Design the right half of the cover of a balanced arm; the left half meets it at the mid-plane. Datum: shoulder axis, with distances ahead and above in the arm's own frame.

- Beam inside: 40 to 420 mm ahead, 39 to 74 above, 30 wide. An end cap, 70 wide, starts 490.6 ahead.
- Fixing points: an M4 thread in the shoulder pin's end, 39 mm from the mid-plane, and an M4 cap screw at 378 ahead, 47 above, whose head bears 22 mm from the mid-plane on a boss bonded inside this half.
- Two fixed plates, 49 mm across, hold the shoulder from below and behind while the arm lifts through 60 degrees. A fixed guard behind lies on a radius of 82.4 mm.
- A head hangs from a pivot 350 ahead, 38 below. Its round top has a 73 mm radius and is 60 wide. When it tilts, its 18 mm wide tip rises into the arm, as far back as 197 ahead.
- Touched and wiped daily; flame-retardant; 150 a year.

The cover carries no load, so 3 mm flame-retardant ABS is enough, and vacuum forming in a hollow tool fits 150 a year. Forming stretches the sheet to about 1.7 times its area, so it starts 5 mm thick to keep 3 mm on average. Splitting the arm at its mid-plane lets each half leave a one-sided tool, helped by 3 degrees of draft. The 20 mm edge radius suits forming and is pleasant to the hand.

Round the shoulder the outline is a disc of 81 mm radius about the axis. With the draft it keeps 1.7 mm to the guard at the mid-plane and about 4 mm at the guard's edges, 29 mm out, through the whole lift, too little for a finger. The half is 42 mm wide there, so its inside rests at the pin's end where the wall is a full 3 mm; where forming leaves less, shim washers on the pin's end fill the gap. From there it tapers to 35 mm to meet the end cap.

The router opens the underside in three places. A slot reaching 26 mm from the mid-plane clears the fixed plates by 1.5 mm, a pocket of 31 mm clears the head by 1 mm, and a narrower one of 16 mm lets the tip swing in. A 4.5 mm hole takes the shoulder screw; an 8.5 mm hole lets the other screw's head pass inside, to its seat in the bonded boss. The edge stops 0.3 mm short of the mid-plane.

The part in build123d (millimetres):

```python
"""Far arm cover."""

import math
from functools import cache
from build123d import *

NEAR = (0, -1, 0)
FAR = (0, 1, 0)
CLEAR = {3: 3.4, 4: 4.5, 5: 5.5, 6: 6.6, 8: 9, 12: 13}
WALL = 3
DRAFT = 3
SEAM = 0.3
SHOULDER_R, ARM_HALF_W, TIP_HALF_W, ARM_EDGE_R, ARM_L, TAPER_FROM = 81, 42, 35, 20, 490, 80
ARM_SCREW = (-378, 47)
POCKET_X, POCKET_Y, TIP_POCKET, FORK_Y = (-432, -228), 31, (-190, 16), 26  # openings in the arm's underside


def facing(point, way, across=None):
    return Location(Plane(origin=point, x_dir=across, z_dir=way) if across else Plane(origin=point, z_dir=way))


def polar(r, angle, at=(0, 0)):
    return at[0] + r * math.cos(math.radians(angle)), at[1] + r * math.sin(math.radians(angle))


def at_y(y, points):
    return [(x, y, z) for x, z in points]


def block(x0, x1, y0, y1, z0, z1, mode=Mode.ADD):
    with Locations(((x0 + x1) / 2, (y0 + y1) / 2, (z0 + z1) / 2)):
        Box(abs(x1 - x0), abs(y1 - y0), abs(z1 - z0), mode=mode)


def bore(points, way, d, depth):
    """Holes whose mouths lie at the points and look along way."""
    with Locations(*[facing(p, way) for p in points]):
        Cylinder(d / 2, depth, align=(Align.CENTER, Align.CENTER, Align.MAX), mode=Mode.SUBTRACT)


def prism(face, plane, start, end, mode=Mode.ADD):
    extrude(plane.offset(start) * face, amount=end - start, dir=plane.z_dir, mode=mode)


def rounded(*corners):
    """A face through corners (x, y) or (x, y, radius)."""
    turns, points = [], [Vector(*c[:2]) for c in corners]
    for k, corner in enumerate(corners):
        p, r = points[k], corner[2] if len(corner) > 2 else 0
        a, b = (points[k - 1] - p).normalized(), (points[(k + 1) % len(points)] - p).normalized()
        half = math.radians(a.get_angle(b)) / 2
        turns.append((p + a * (r / math.tan(half)), p + (a + b).normalized() * (r / math.sin(half) - r), p + b * (r / math.tan(half))) if r else (p, p, p))
    lines = [Edge.make_line(a[2], b[0]) for a, b in zip(turns, turns[1:] + turns[:1]) if (a[2] - b[0]).length > 1e-6]
    face = Face(Wire(lines + [Edge.make_three_point_arc(*t) for t in turns if (t[0] - t[2]).length > 1e-6]))
    return face if face.normal_at().Z > 0 else -face


def oblong(x0, x1, y0, y1, r=0):
    return rounded((x0, y0, r), (x1, y0, r), (x1, y1, r), (x0, y1, r))


def drafted(outline, plane, depth, height):
    """A drafted prism on an outline that lies 5 under the plane, its walls set in by depth."""
    start = 5 + depth / math.sin(math.radians(DRAFT))
    return Solid.extrude_taper(plane.offset(-start) * outline, plane.z_dir * (start + height), DRAFT)


@cache
def arm_outline():
    with BuildSketch() as outline:
        with BuildLine():
            top = Line((0, SHOULDER_R), (-330, SHOULDER_R))
            crown = JernArc(top @ 1, top % 1, 1500, 1.6)
            tip = PolarLine(crown @ 1, 160, direction=crown % 1)
            disc = ThreePointArc((0, SHOULDER_R), (SHOULDER_R, 0), polar(SHOULDER_R, -122))
            throat = TangentArc(disc @ 1, (-100, -43), tangent=disc % 1)
            belly = TangentArc(throat @ 1, (-250, -10), tangent=throat % 1)
            chin = JernArc(belly @ 1, belly % 1, 1200, 3.6)
            jaw = PolarLine(chin @ 1, 208, direction=chin % 1)
            Line(jaw @ 1, tip @ 1)
        make_face()
    return outline.face()


@cache
def arm_body(depth):
    """The arm's near half, depth under its skin."""
    slope = (ARM_HALF_W - TIP_HALF_W) / (ARM_L - TAPER_FROM)
    with BuildPart() as body:
        add(drafted(arm_outline(), Plane.XZ, depth, ARM_HALF_W + 2))
        flank = rounded((100, depth - ARM_HALF_W), (-TAPER_FROM, depth - ARM_HALF_W, 1500), (-TAPER_FROM - 500, depth - ARM_HALF_W + 500 * slope), (-TAPER_FROM - 500, -60), (100, -60))
        prism(flank, Plane.XY, -120, 120, Mode.SUBTRACT)
        fillet([e for e in body.edges() if e.bounding_box().max.Y < -20 and e.center().X > -510], ARM_EDGE_R - depth)
    return body.solid()


def arm_notches():
    """Openings in the arm's underside for the fork, the head and its distance tip, each with its half width."""
    fork = rounded(*(polar(r, a) for r, a in ((60, -106), (110, -106), (130, -54), (100, -2), (60, -2))))
    return [(fork, FORK_Y), (oblong(*POCKET_X, -40, 34), POCKET_Y), (oblong(POCKET_X[1] - 12, TIP_POCKET[0], -40, 10), TIP_POCKET[1])]


@cache
def make_arm_cover_near():
    with BuildPart() as cover:
        add(arm_body(0))
        add(arm_body(WALL), mode=Mode.SUBTRACT)
        block(-ARM_L, 200, -100, -SEAM, -200, 200, Mode.INTERSECT)
        for face, half in arm_notches():
            prism(face, Plane.XZ, 0, half, Mode.SUBTRACT)
        bore([(0, -50, 0)], NEAR, CLEAR[4], 20)
    return cover.part


with BuildPart() as cover:
    add(mirror(make_arm_cover_near(), Plane.XZ, mode=Mode.PRIVATE))
    bore(at_y(50, [ARM_SCREW]), FAR, 8.5, 30)

result = cover.part
```
